A gear motor hangs its shaft and pulley down into this stand, and a belt leaves sideways to a larger pulley 80.7 mm away along +x. Datum: motor axis, base plate at height 0.

- Base: four M4 threads on 38 from 45°.
- Motor's adapter: rests at height 79, four M4 screws at (±23, ±23), reaching 6.2 mm down. It slides 1.5 mm each way along x. Its 53.8 mm spigot dips in 2 mm.
- Pulley: heights 58 to 77, 53 mm across its flange. The belt's back measures 53.4 mm round it, at heights 58.9 to 67.9. The strands spread to y ±32 at x 29.5.

The belt pulls with 140 N at height 63.4; motor torque is held to 3.2 N m. Room: x −44 to 38, y −48 to 41. The belt is endless and goes in before the motor. Air side, 120 a year.

The belt pulls 63.4 mm above the base, so the stand is a closed box wherever the belt allows. It is milled from a 6061 block, 59 x 68 x 79 mm, from above, below and one side.

The upper bore is 57 mm: the belt's back needs 53.4 plus 3 mm of slide. Below the belt the bore narrows to 48 mm, which thickens the walls, and stops at a 10 mm foot for the base screws.

The window, 15 mm high, opens the half that faces the other pulley. The strands spread wider than the block on the +y side, so the window runs out there. At −y a 5 mm front wall remains, and with the uncut far half it carries the top. The endless belt enters through this window.

The price of the wide bore is a wall only 1 mm thick on both x sides, and 0.7 mm at the chamfered rim. The corners, where the adapter's screws sit, are far thicker.

The model, in CadQuery:

```python
"""Pedestal."""

import math
import cadquery as cq

PITCH = {2: 0.4, 2.5: 0.45, 3: 0.5, 4: 0.7, 5: 0.8, 6: 1}
CLEAR = {2: 2.4, 2.5: 2.9, 3: 3.4, 4: 4.5, 5: 5.5}
POINT = 140  # drill point
LEAD = 0.3  # lead-in chamfer


def ring_of(d, count, start=0):
    return [(d / 2 * math.cos(math.radians(start + 360 * k / count)), d / 2 * math.sin(math.radians(start + 360 * k / count))) for k in range(count)]


def corners(x, y, at=(0, 0)):
    return [(at[0] + i * x, at[1] + j * y) for i in (-1, 1) for j in (-1, 1)]


PLATE_TOP = 83
POCKET_DEEP = 5
FLOOR = PLATE_TOP - POCKET_DEEP
FOOT = 10  # thickness under the base screws' heads
PEDESTAL_TOP, PEDESTAL_W, PEDESTAL_Y = 157, 59, (-38, 30)
PEDESTAL_BORE, PEDESTAL_WELL, PEDESTAL_THREAD = 57, 48, 9.5  # the bore clears the belt's back over the adapter's whole slide
BELT_SLOT_Z, BELT_SLOT_Y, BELT_SLOT_R, PEDESTAL_BOLTS = (134, 149), -33, 3.5, ring_of(38, 4, 45)
ADAPTER_BOLTS = corners(23, 23)


def turned(profile):
    """A solid turned about Z from its (diameter, z) corners."""
    return cq.Workplane("XZ").polyline([(d / 2, z) for d, z in profile]).close().revolve(360, (0, 0), (0, 1))


def cone(d):
    return d / 2 / math.tan(math.radians(POINT / 2))


def drilled(d, thread):
    """How deep the tap drill goes at its full diameter."""
    return thread + 2 * PITCH[d]


def tapped_hole(d, thread):
    core, deep = d - PITCH[d], drilled(d, thread)
    return turned([(0, 0), (d, 0), (d, -thread), (core, -thread), (core, -deep), (0, -deep - cone(core))])


def pilot_hole(d, deep):
    return turned([(0, 0), (d + 2 * LEAD, 0), (d, -LEAD), (d, -deep), (0, -deep)])


PEDESTAL_H = PEDESTAL_TOP - FLOOR

# the belt's window faces the larger pulley, along +x; the far half and the front wall stay whole
window = (
    cq.Workplane("XY")
    .box(PEDESTAL_W, 2 * PEDESTAL_W, BELT_SLOT_Z[1] - BELT_SLOT_Z[0], centered=False)
    .edges("|X")
    .fillet(BELT_SLOT_R)
    .translate((0, BELT_SLOT_Y, BELT_SLOT_Z[0] - FLOOR))
)

thread = tapped_hole(4, PEDESTAL_THREAD).val()
threads = (
    cq.Workplane("XY", origin=(0, 0, PEDESTAL_H))
    .pushPoints(ADAPTER_BOLTS)
    .eachpoint(lambda loc: thread.moved(loc), True)
)

pedestal = (
    cq.Workplane("XY", origin=(0, PEDESTAL_Y[0], 0))
    .box(PEDESTAL_W, PEDESTAL_Y[1] - PEDESTAL_Y[0], PEDESTAL_H, centered=(True, False, False))
    .cut(pilot_hole(PEDESTAL_BORE, PEDESTAL_TOP - BELT_SLOT_Z[0]).translate((0, 0, PEDESTAL_H)))
    .faces(">Z")
    .workplane(origin=(0, 0, PEDESTAL_H))
    .hole(PEDESTAL_WELL, PEDESTAL_H - FOOT)
    .cut(window)
    .faces("<Z")
    .workplane(origin=(0, 0, 0))
    .pushPoints(PEDESTAL_BOLTS)
    .hole(CLEAR[4])
    .cut(threads)
)

result = pedestal
```
